This clear cap covers and spreads the light of the LEDs at the tip of a drone's arm. It slides over a metal neck, 49.6 mm across, that runs from a collar at z 8 to z 18; the collar is 54 mm across and the cap should end flush with it. An O-ring of 1.5 mm cord lies at z 15.5 in a groove whose floor is 47.5 mm across, and the cap's bore must squeeze it. Two M2.5 screws enter the neck from opposite sides at z 11. The LEDs sit on a board whose top is at z 16.6. When the arm is folded the cap hangs lowest and must keep below z 35. Stones and hail may strike it; 480 a year are needed.

The cap is the part of the arm most likely to be hit, so it is polycarbonate, which is clear and tough. Moulding gives the clear surface and the light-spreading rings in one shot.

The wall is about 2 mm thick and the dome 2 to 2.9 mm, thickest at the crests of its rings. That is even enough to mould; faint sink marks over the crests don't harm a lamp that spreads its light. The skirt is 54 mm outside at its rim and 50 mm inside just above its lead-in, and narrows by 0.15 mm in radius toward the dome, so it leaves the mould. At the O-ring the gap is then about 1.14 mm for a 1.5 mm cord, a squeeze of 24%.

With plain sharp edges, the cap could cut its seal while it is slid on. The ring stands 50.5 mm across in its groove, 0.5 mm more than the bore, and the two screw holes pass over it too. So the bore has a lead-in at the rim, 0.4 mm wide and 1.1 mm long, which opens it to 50.8 mm at a slope of 20 degrees and leaves the rim 1.6 mm thick. The holes' inner edges are rounded by 0.3 mm after drilling; the lead-in ends 0.15 mm short of that rounding.

The dome rises to z 31, which clears the LEDs and stays 4 mm inside the limit. Four shallow prism rings, whose crests stand 0.5 to 0.9 mm proud of the dome's inside, spread the light; they face inward, where dirt can't fill them. The two 2.9 mm screw holes are drilled afterwards, which spares the mould its side cores. They lie outside the seal.

The model, in build123d:

```python
"""Lamp lens."""

import math
from build123d import *

CLEAR = {2.5: 2.9, 3: 3.4, 4: 4.5, 5: 5.5, 6: 6.6, 8: 8.4}  # clearance holes
LAMP_D = 54
LAMP_BEZEL = 8
LAMP_SCREW_Z = 11
LENS_T, LENS_SKIRT, LENS_TOP, LENS_RINGS = 2, 19, 31, (5, 10, 15, 20)
LEAD_W, LEAD_L, HOLE_ROUND = 0.4, 1.1, 0.3  # they spare the seal while the lens is slid on
ACROSS = (0, 1, 0)


def lens_blank():
    """The lens as moulded: a dome on a skirt, with prism rings inside."""
    outer, inner, draft, rise = LAMP_D / 2, LAMP_D / 2 - LENS_T, 0.15, LENS_TOP - LENS_SKIRT
    sphere = ((outer - draft) ** 2 + rise**2) / (2 * rise)

    def ceiling(radius):
        return LENS_TOP - sphere + math.sqrt((sphere - LENS_T) ** 2 - radius**2)

    prisms = [p for r in LENS_RINGS for p in ((r - 1, ceiling(r) - 0.4), (r, ceiling(r)))]
    with BuildPart() as lens:
        with BuildSketch(Plane.XZ):
            with BuildLine():
                Polyline((0, LENS_TOP), (0, ceiling(0)), *prisms, (inner - draft, ceiling(inner - draft)), (inner, LAMP_BEZEL + LEAD_L), (inner + LEAD_W, LAMP_BEZEL), (outer, LAMP_BEZEL), (outer - draft, LENS_SKIRT))
                RadiusArc((outer - draft, LENS_SKIRT), (0, LENS_TOP), -sphere)
            make_face()
        revolve(axis=Axis.Z)
    return lens.part


with BuildPart() as lens:
    add(lens_blank())
    with Locations(Plane((0, 0, LAMP_SCREW_Z), z_dir=ACROSS)):
        Cylinder(CLEAR[2.5] / 2, 2 * LAMP_D, mode=Mode.SUBTRACT)
    holes = lens.faces().filter_by(GeomType.CYLINDER)
    fillet([e for hole in holes for e in hole.edges() if abs((e @ 0.5).Y) < LAMP_D / 2 - LENS_T + 0.5], HOLE_ROUND)  # inner edges only

result = lens.part
```
